- Purpose: a flat antenna that rises and falls 10 mm above a toy robot's head, about four times a second.
- Datum: middle of a slot in the lifting bar, on the bar's right face, bar at its lowest; x left, y back, z up, in mm.
- Bar: slot 10 high and 1.2 wide along y, through 2 mm of plastic. The flat face ends 4.1 behind the slot's middle, and the bar's rounded edge 4.6 behind it.
- Head top: z 31, with an opening x −18 to 26, y 10 to 31. The middle of the head is about 16 behind the slot.
- The head is lowered over the fitted antenna, through a hole x −7.8 to 14.2, y up to 17.6.
- It should show at least 20 above the head at its lowest.
- Fitted by a child with double-sided tape; 50,000 a year.

The bar comes up well forward of the head's middle, so the antenna has to step back before it shows. I fold it from one piece of 0.5 mm printed card, cut and creased on a steel-rule die.

A leg 18 mm high lies along the bar's right face and is taped there. At its front an 8 mm tab turns through the slot. The tab tapers, and is 9.3 mm high where it enters the 10 mm slot, so it sets the height to within 0.4 mm. The slot is 0.7 mm wider than the card is thick, which alone would let the leg lean about 4°, or 4 mm at the tip, so it is the tape that holds the antenna upright.

The leg runs back to y 14.6, where the mast turns off across it, flat to the front. That is near the middle of the head and still 3 mm inside the hole that the head is lowered through.

The mast is 10 mm wide with a rounded tip, 13 × 12 mm. It ends at z 57, which shows 26 mm above the head at the lowest point and 36 mm at the highest.

CAD program (build123d, mm):

```python
"""Antenna."""

from math import atan2, degrees, radians, sqrt, tan
from build123d import *

WHEEL_D = 50
WHEELBASE = 76
AXLE_Z = WHEEL_D / 2
FRONT_Y = -WHEELBASE / 2
END_PLAY = 0.2
MODULE = 0.6
PINION_TEETH = 16
AXLE_GEAR_TEETH = 40
CRANK_R = 5
SPUR_CENTRES = MODULE * (PINION_TEETH + AXLE_GEAR_TEETH) / 2
CRANK_X = 11
CRANK_Y = sqrt(SPUR_CENTRES**2 - CRANK_X**2)
BOX_HALF = 13
BLADE_T = 2
BLADE_X, BAR_Y, PIN_Z = -BOX_HALF - END_PLAY - BLADE_T / 2, FRONT_Y + CRANK_X, AXLE_Z + CRANK_Y - CRANK_R
ANTENNA_SLOT_UP, ANTENNA_SLOT_X, ANTENNA_SLOT = 143, 2.4, (1.2, 10)
CARD, CREASE, TAPE, FLAP = 0.5, 0.5, 0.05, 8  # thickness, inner radius of a fold, double-sided tape, tape flaps
LAP = CARD + TAPE
SLOT = 3  # the narrowest hole that a steel rule clears
ANTENNA_X, ANTENNA_Y, ANTENNA_TOP = -13.5, -10.5, 233
ANTENNA_STEM, ANTENNA_TIP, ANTENNA_FOOT = 10, (13, 12), 18


def area(corners):
    return sum(a[0] * b[1] - b[0] * a[1] for a, b in zip(corners, [*corners[1:], corners[0]])) / 2


def inset(corners, amounts):
    """An anticlockwise polygon with each edge moved in by its own amount."""
    ways = [(Vector(b) - Vector(a)).normalized() for a, b in zip(corners, [*corners[1:], corners[0]])]
    moved = []
    for k, corner in enumerate(corners):
        before, after = ways[k - 1], ways[k]
        moved.append(tuple(Vector(corner) + (after * amounts[k - 1] - before * amounts[k]) / before.cross(after).Z)[:2])
    return moved


class Card:
    """A face of a creased card or strip, given by the corners of its outer side. Further faces are folded from its edges."""

    def __init__(self, corners, out, rounds=None, thickness=CARD):
        self.plane = Plane(corners[0], x_dir=Vector(corners[1]) - Vector(corners[0]), z_dir=out)
        self.corners = [self.local(c) for c in corners]
        if area(self.corners) < 0:
            self.corners.reverse()
        self.rounds = [(self.local(c), r) for c, r in (rounds or {}).items()]
        self.thickness, self.setbacks, self.folds = thickness, [0] * len(corners), []

    def local(self, point):
        return tuple(self.plane.to_local_coords(Vector(point)))[:2]

    def edge(self, a, b, corners=None):
        """The number of the edge on which a and b lie, and its two ends."""
        miss = lambda k: sum(abs(area([self.corners[k], self.corners[(k + 1) % len(self.corners)], self.local(p)])) for p in (a, b))
        k = min(range(len(self.corners)), key=lambda k: round(miss(k), 3) * 1e6 + (Vector(self.corners[k]) - Vector(self.local(a))).length)
        corners = corners or self.corners
        return k, *(self.plane.from_local_coords(corners[i % len(corners)]) for i in (k, k + 1))

    def fold(self, *corners, radius=CREASE, rounds=None):
        """A new face whose first two corners lie on an edge of this one."""
        a, b, c = map(Vector, corners[:3])
        k, start, end = self.edge(a, b)
        along = (end - start).normalized()
        onward = along.cross(self.plane.z_dir)
        turned = (c - a - along * (c - a).dot(along)).normalized()
        angle = degrees(atan2(-turned.dot(self.plane.z_dir), turned.dot(onward)))  # positive: away from the outer side
        face = Card(corners, turned.cross(along), rounds, self.thickness)
        self.setbacks[k] = face.setbacks[face.edge(a, b)[0]] = (radius + self.thickness * (angle > 0)) * tan(radians(abs(angle) / 2))
        self.folds.append((face, a, b, angle, radius))
        return face

    def flap(self, a, b, way, width=FLAP, short=(2, 2)):
        """A tape flap with mitred ends, folded toward way from the edge between a and b, less short at each end."""
        a, b, way = Vector(a), Vector(b), Vector(way).normalized() * width
        along = (b - a).normalized()
        a, b = a + along * short[0], b - along * short[1]
        mitre = along * min(width, (b - a).length / 4)
        return self.fold(a, b, b + way - mitre, a + way + mitre)

    def flat_part(self):
        """What stays flat between the folds."""
        with BuildSketch() as flat:
            Polygon(*inset(self.corners, self.setbacks), align=None)
            for corner, radius in self.rounds:
                fillet(flat.vertices().sort_by_distance(corner)[0], radius)
        return self.plane * flat.sketch

    def creases(self):
        """Each fold: the face beyond it, the two ends of the line where it leaves this face, its angle and its inner radius."""
        for face, a, b, angle, radius in self.folds:
            _, start, end = self.edge(a, b, inset(self.corners, self.setbacks))
            along = (end - start).normalized()
            beyond = sorted((p - start).dot(along) for p in face.edge(a, b, inset(face.corners, face.setbacks))[1:])
            yield face, start + along * max(beyond[0], 0), start + along * min(beyond[1], (end - start).length), angle, radius

    def solid(self):
        inward = -self.plane.z_dir
        with BuildPart() as card:
            extrude(self.flat_part(), self.thickness, dir=inward)
            for face, start, end, angle, radius in self.creases():
                section = Face(Wire.make_polygon([start, end, end + inward * self.thickness, start + inward * self.thickness]))
                axis = Axis(start + inward * (radius + self.thickness), end - start) if angle > 0 else Axis(start - inward * radius, start - end)
                revolve(section, axis, abs(angle))
                add(face.solid())
        return card.part


def antenna_card():
    """The origin is the middle of the upright's slot, on its right face."""
    mid, y, top = ANTENNA_X - BLADE_X + BLADE_T / 2, ANTENNA_Y - BAR_Y - ANTENNA_SLOT_X + CARD, ANTENNA_TOP - PIN_Z - ANTENNA_SLOT_UP
    stem, tip, chin, foot = ANTENNA_STEM / 2, ANTENNA_TIP[0] / 2, top - ANTENNA_TIP[1], ANTENNA_FOOT / 2
    corners = [(x, y, z) for x, z in [(-LAP, foot + SLOT), (-LAP, -foot), (mid + stem, -foot), (mid + stem, chin), (mid + tip, chin), (mid + tip, top),
                                      (mid - tip, top), (mid - tip, chin), (mid - stem, chin), (mid - stem, foot + SLOT)]]
    mast = Card(corners, (0, 1, 0), dict(zip(corners[4:8], (1, 2, 2, 1))))
    front, tab = -CARD / 2, ANTENNA_SLOT[1] / 2 - TAPE
    leg = mast.fold((-LAP, y, -foot), (-LAP, y, foot), (-LAP, front, foot), (-LAP, front, -foot))  # taped to the upright
    leg.flap((-LAP, front, -tab), (-LAP, front, tab), (1, 0, 0), short=(0, 0))  # pushed through its slot
    return mast


with BuildPart() as antenna:
    add(antenna_card().solid())

result = antenna.part
```
